Spring for the minus end of an AA cell in a toy's plastic cell box. Datum: the cell's axis and the inside of the end wall.

A 2 mm brass pin comes through the wall on the axis. Its 4 mm head is 0.8 mm thick and stands 0.3 mm off the wall, on a rib 1.6 mm wide that runs down to the floor, 7.35 mm below the axis. The spring must go in from above with the pin already in place, and connect to it without solder. Lower down, from 3.2 mm below the axis, the rib steps out to 3.2 mm from the wall and stops the cell there.

Cells are 49.2 to 50.5 mm long, so their base stands between 5.2 and 3.9 mm from the wall. The spring has to press on all of them, carry 0.66 A and briefly 2.1 A, and survive falls. 20,000 a year.

The gap behind the pin's head is 0.3 mm, so the strip is 0.3 mm thick. Phosphor bronze conducts well and stays springy. At this volume a progressive die cuts and bends it in one pass.

The back has a slot open at the bottom, 3 mm wide at its mouth and 1.8 mm above. It slides down over the 1.6 mm rib, which keeps it straight, until its jaws bite the 2 mm pin. That makes the connection.

The strip turns over 8 mm above the axis and comes down as a leaf 9 mm wide that tapers to 5 mm, which spreads the bending. The leaf ends about 2.4 mm below the axis, above the rib's step. A hard push therefore lands the cell on plastic before the leaf is flat. An embossed stud meets the middle of the cell's base. The shape is that against a 50.3 mm cell, with the leaf pressed in by 1.6 mm, so it still bears on the shortest. Contact force is to be measured.

The model, in build123d:

```python
"""Contact. Leaf spring at the minus pole: its back lies on z = 0 about the terminal, y is up, the leaf stands toward +z, and an embossed stud on it meets the middle of the cell.
It is pressed in by 1.6 mm, so that it still bears on the shortest cell. The slotted back slides down behind the terminal's head, and its jaws bite the pin."""

import math
from build123d import *

BASE = (Align.CENTER, Align.CENTER, Align.MIN)


def polar(radius, angle, about=(0, 0)):
    return about[0] + radius * math.cos(math.radians(angle)), about[1] + radius * math.sin(math.radians(angle))


BOX_IN = 27.6
CELL_L = 50.3
TERMINAL_HEAD_H = 0.8
CONTACT_T, CONTACT_W, CONTACT_R, CONTACT_FOOT, CONTACT_TOP, CONTACT_CORNER = 0.3, 9, 0.6, -6.9, 8, 1.6
CONTACT_LEAN = 8
CONTACT_LEAF = 10.6
CONTACT_TAPER_FROM = 2
CONTACT_TIP_W = 5
CONTACT_ROUND = 1
CONTACT_SLOT, CONTACT_MOUTH, CONTACT_MOUTH_L, STUD_D, STUD_H = 1.8, 3, 1.2, 1.2, 0.6
CELL_BASE = BOX_IN - TERMINAL_HEAD_H - CELL_L
LEAN_SIN, LEAN_COS = math.sin(math.radians(CONTACT_LEAN)), math.cos(math.radians(CONTACT_LEAN))
STUD_AT = (CONTACT_TOP + (CONTACT_R + CONTACT_T + STUD_H) * LEAN_SIN) / LEAN_COS  # along the leaf: the stud lies on the cell's axis
CONTACT_BRIDGE = BOX_IN + CELL_BASE - (CONTACT_R + CONTACT_T) * (1 + LEAN_COS) - (STUD_AT + STUD_D / 2) * LEAN_SIN - STUD_H * LEAN_COS


def outline(points, plane=Plane.XY, radius=0):
    """A face within the points, its corners rounded if a radius is given."""
    if sum(a[0] * b[1] - a[1] * b[0] for a, b in zip(points, points[1:] + points[:1])) < 0:
        points = points[::-1]
    with BuildSketch(plane) as sketch:
        Polygon(*points, align=None)
        if radius:
            fillet(sketch.vertices(), radius)
    return sketch.sketch


def mirrored(half):
    """A closed outline from its half at +x."""
    return half + [(-x, y) for x, y in reversed(half)]


r, turn = CONTACT_R + CONTACT_T / 2, 180 - CONTACT_LEAN
first, second = (CONTACT_TOP, CONTACT_T / 2 + r), (CONTACT_TOP, CONTACT_T / 2 + r + CONTACT_BRIDGE)
root = polar(r, turn - 90, second)

def edge(grow):
    leaf = polar(r + grow, turn - 90, second)
    Line((CONTACT_FOOT, CONTACT_T / 2 - grow), polar(r + grow, -90, first))
    ThreePointArc(*[polar(r + grow, a, first) for a in (-90, -45, 0)])
    Line(polar(r + grow, 0, first), polar(r + grow, 0, second))
    ThreePointArc(*[polar(r + grow, a, second) for a in (0, 30, turn - 90)])
    Line(leaf, polar(CONTACT_LEAF, turn, leaf))
    return (CONTACT_FOOT, CONTACT_T / 2 - grow), polar(CONTACT_LEAF, turn, leaf)

with BuildPart() as contact:
    with BuildSketch(Plane.YZ):
        with BuildLine():
            for a, b in zip(edge(CONTACT_T / 2), edge(-CONTACT_T / 2)):
                Line(a, b)
        make_face()
    extrude(amount=CONTACT_W / 2, both=True)
    chamfer(contact.edges().filter_by(Axis.Z).group_by(Axis.Y)[0], CONTACT_CORNER)
    with BuildSketch():
        Circle(CONTACT_SLOT / 2)
        add(outline(mirrored([(CONTACT_SLOT / 2, 0), (CONTACT_SLOT / 2, CONTACT_FOOT + CONTACT_MOUTH_L), (CONTACT_MOUTH / 2, CONTACT_FOOT)])))
    extrude(amount=CONTACT_T, mode=Mode.SUBTRACT)
    # the leaf, seen from the cell: y runs from its tip to its root
    leaf = Plane((0, *root), (1, 0, 0), (0, *polar(1, turn - 90)))
    with BuildSketch(leaf) as waste:
        with Locations((0, -CONTACT_TAPER_FROM)):
            Rectangle(2 * CONTACT_W, CONTACT_LEAF, align=(Align.CENTER, Align.MAX))
        add(outline(mirrored([(CONTACT_W / 2, -CONTACT_TAPER_FROM), (CONTACT_TIP_W / 2, -CONTACT_LEAF)])), mode=Mode.SUBTRACT)
        fillet(waste.vertices().filter_by(lambda v: abs(v.Y + CONTACT_LEAF) < 1e-4), CONTACT_ROUND)
    extrude(amount=CONTACT_T, both=True, mode=Mode.SUBTRACT)
    for z, mode in ((CONTACT_T / 2, Mode.ADD), (-CONTACT_T / 2, Mode.SUBTRACT)):
        with Locations(leaf * Pos(0, -STUD_AT, z)):
            Cone(STUD_D / 2 + STUD_H, STUD_D / 2, STUD_H, align=BASE, mode=mode)

result = contact.part
```
